- Toothed pulley for the belts in a robot's arm and wrist; the same piece serves at five places
- Belt: HTD 8M, 20 mm wide; the ratios call for 24 teeth
- Each partner pulley has a flange on one side only, the side away from this shaft's stop
- Shaft: 25 mm, with 25 mm of length between its stop and the next part
- Low key in the shaft: 6 mm wide, 18 mm long with round ends, its top 14 mm from the shaft's axis
- Each belt goes on with one of its two pulleys in place; the other is then pushed into it endways
- Torque up to 31 N m, 3,000 rpm, both ways
- Dry, closed space
- 4,000 a year

24 teeth of 8 mm pitch give an outside diameter of 59.74 mm. The face is 22 mm wide, so a 20 mm belt has 1 mm on each side. That leaves 3 mm of the 25 mm hub for a flange, 68 mm across. One flange is enough, because the partner's stands on the other side of the belt, and the open end lets belt and pulley slide together.

The key decides the material. At 31 N m it pushes with 31,000 / 12.5 = 2.5 kN on a strip 1.5 mm high and 12 mm long, which is about 138 MPa. C45 carries that at less than half its yield.

Pulley and flange are turned in one piece from bar. The grooves are round-bottomed, of 3 mm radius, and milled; their tips are rounded to 0.8 mm to spare the belt. The keyway is broached right through, with 0.3 mm over the key. Blackening is enough in a dry space.

The part in FreeCAD (millimetres):

```python
"""Small pulley."""

import math
import FreeCAD as App
import Part
from FreeCAD import Vector

LEAD_IN = 0.5


def polar(radius, angle):
    return Vector(radius * math.cos(math.radians(angle)), radius * math.sin(math.radians(angle)), 0)


KEY_PLAY = 0.02
KEYS = {15: (5, 5, 3), 25: (6, 4, 2.5), 45: (6, 4, 2.5)}  # DIN 6885, the low form on tubes: width, height, depth in the shaft
BELT_PITCH = 8
BELT_LAND = 0.69
PULLEY_FACE, PULLEY_FLANGE, PULLEY_GROOVE, PULLEY_GROOVE_SINK, PULLEY_TIP = 22, 3, 6, 0.4, 0.8


def pulley_d(teeth):
    return round(teeth * BELT_PITCH / math.pi - 2 * BELT_LAND, 2)


PULLEY_LENGTH = PULLEY_FLANGE + PULLEY_FACE
FLANGE_D = 68
BORE_D = 25


def spin(points):
    """Revolves a section of (radius, z) about Z."""
    section = [Vector(r, 0, z) for r, z in points]
    face = Part.Face(Part.makePolygon(section + section[:1]))
    return face.revolve(Vector(0, 0, 0), Vector(0, 0, 1), 360)


def keyway_reach(d):
    return d / 2 + KEYS[d][1] - KEYS[d][2] + 0.3


def hub_keyway(d, low, high):
    width = KEYS[d][0] + KEY_PLAY
    return Part.makeBox(keyway_reach(d), width, high - low, Vector(0, -width / 2, low))


def toothed(teeth):
    """The toothed outline at z = 0, with a groove on the X axis and rounded tips."""
    radius = pulley_d(teeth) / 2
    groove_radius = PULLEY_GROOVE / 2
    groove = Vector(radius - PULLEY_GROOVE_SINK, 0, 0)

    # The tip rounding touches the outer circle and the groove
    a, b, c = radius - PULLEY_TIP, groove.x, groove_radius + PULLEY_TIP
    angle = math.degrees(math.acos((a * a + b * b - c * c) / (2 * a * b)))
    centre = polar(a, angle)
    outer = polar(radius, angle)
    inner = groove + (centre - groove) * (groove_radius / c)
    middle = centre + (outer + inner - centre * 2).normalize() * PULLEY_TIP

    def across(p):
        return Vector(p.x, -p.y, 0)

    pitch = 360 / teeth
    tooth = [
        Part.Arc(across(outer), across(middle), across(inner)).toShape(),
        Part.Arc(across(inner), groove - Vector(groove_radius, 0, 0), inner).toShape(),
        Part.Arc(inner, middle, outer).toShape(),
        Part.Arc(outer, polar(radius, pitch / 2), polar(radius, pitch - angle)).toShape(),
    ]
    edges = [edge.rotated(Vector(0, 0, 0), Vector(0, 0, 1), k * pitch) for k in range(teeth) for edge in tooth]
    return Part.Face(Part.Wire(edges))


teeth = 24

flange = spin([
    (0, 0),
    (FLANGE_D / 2 - LEAD_IN, 0),
    (FLANGE_D / 2, LEAD_IN),
    (FLANGE_D / 2, PULLEY_FLANGE - LEAD_IN),
    (FLANGE_D / 2 - LEAD_IN, PULLEY_FLANGE),
    (0, PULLEY_FLANGE),
])

# Toothed rim, with the lead-in on its free end cut by a 45 degree cone
rim = toothed(teeth).extrude(Vector(0, 0, PULLEY_FACE))
rim.translate(Vector(0, 0, PULLEY_FLANGE))
end_radius = pulley_d(teeth) / 2 - LEAD_IN
rim = rim.common(Part.makeCone(end_radius + PULLEY_FACE, end_radius, PULLEY_FACE, Vector(0, 0, PULLEY_FLANGE)))

bore = spin([
    (0, 0),
    (BORE_D / 2 + LEAD_IN, 0),
    (BORE_D / 2, LEAD_IN),
    (BORE_D / 2, PULLEY_LENGTH - LEAD_IN),
    (BORE_D / 2 + LEAD_IN, PULLEY_LENGTH),
    (0, PULLEY_LENGTH),
])

part = flange.fuse(rim).removeSplitter()
part = part.cut(bore).cut(hub_keyway(BORE_D, 0, PULLEY_LENGTH))

result = part.removeSplitter()
Part.show(result)
```
